Sloping leg for the left side of a desk frame, 10,000 a year. The datum is the centre of the upper face of the horizontal foot plate, 72 x 29 mm, that closes the leg's lower end.

From there the leg's axis rises 679.5 mm and runs back 475.8 mm, to the flat underside of a rail 30 mm wide. That is 35° from the vertical. A floor tube, 25 mm wide and 38 mm high, will be welded low on the rear face. On the inner side, 550 mm up the axis from the datum, one M8 bolt holds a brace that pulls or pushes with 340 N.

When someone leans on the desk's front corner, the rail puts 217 N m into the leg's head. Leaning on a rear corner brings 275 N m in through the floor tube. Both act in the plane of the slope.

Both moments act in one plane, so the section should be deep that way and no wider than the rail. Box tube in S235, 60 x 30 x 1.5 mm, gives 275 N m / 3,940 mm³ = 70 MPa at the lower joint and 55 MPa at the head, against a yield of 235 MPa. Its 30 mm width puts its side walls in line with the rail's edges, so the weld passes the load from wall to wall.

Plate and rail are both horizontal, so the two ends are parallel 35° mitres, 829.5 mm apart along the axis, and the saw keeps one setting. Cut at that angle, the 60 mm depth becomes 73 mm, which just covers the foot plate.

The only hole is 11 mm across, in the inner wall, for an M8 rivet nut. It sits at mid-depth, where bending in the slope's plane is least.

CAD program (CadQuery, mm):

```python
"""Left leg, drawn upright: z runs up its axis from the datum, +x to its front face, +y to its inner side.

In the desk it leans back 35 degrees, which brings both mitred ends level.
"""

from math import cos, radians, tan
import cadquery as cq

HEIGHT = 750
TOP_T = 18
UNDERSIDE = HEIGHT - TOP_T
FOOT_H = 18
RIVET_NUT = {6: (9, 13, 11), 8: (11, 15, 13)}  # hole, flange, length as set
FLANGE_T = 1.5
RAIL = 30
TUBE_R = 3
RAIL_BOTTOM = UNDERSIDE - RAIL
PLATE_T = 3
LEG_W, LEG_D, LEAN = 30, 60, 35
LEG_WALL = 1.5
SEAT_Z = FOOT_H + FLANGE_T
TIP_Z = SEAT_Z + PLATE_T
LEG_L = (RAIL_BOTTOM - TIP_Z) / cos(radians(LEAN))
BRACE_AT = 550
LEFT = -1


def box_section(w, h, wall, length):
    outer = cq.Workplane("XY").box(w, h, length, centered=(True, True, False))
    inner = cq.Workplane("XY").box(
        w - 2 * wall, h - 2 * wall, length, centered=(True, True, False)
    )
    return outer.edges("|Z").fillet(TUBE_R).cut(inner.edges("|Z").fillet(TUBE_R - wall))


side = LEFT

rise = LEG_D * tan(radians(LEAN))
leg_side = (
    cq.Workplane("XZ")
    .polyline([(-LEG_D, rise), (LEG_D, -rise), (LEG_D, LEG_L - rise), (-LEG_D, LEG_L + rise)])
    .close()
    .extrude(LEG_D, both=True)
)
leg_hole = (
    cq.Workplane("XZ", origin=(0, -side * LEG_W / 2, BRACE_AT))
    .circle(RIVET_NUT[8][0] / 2)
    .extrude(-side * LEG_WALL)
)

leg = (
    box_section(LEG_D, LEG_W, LEG_WALL, LEG_L + 2 * LEG_D)
    .translate((0, 0, -LEG_D))
    .intersect(leg_side)
    .cut(leg_hole)
)

result = leg
```
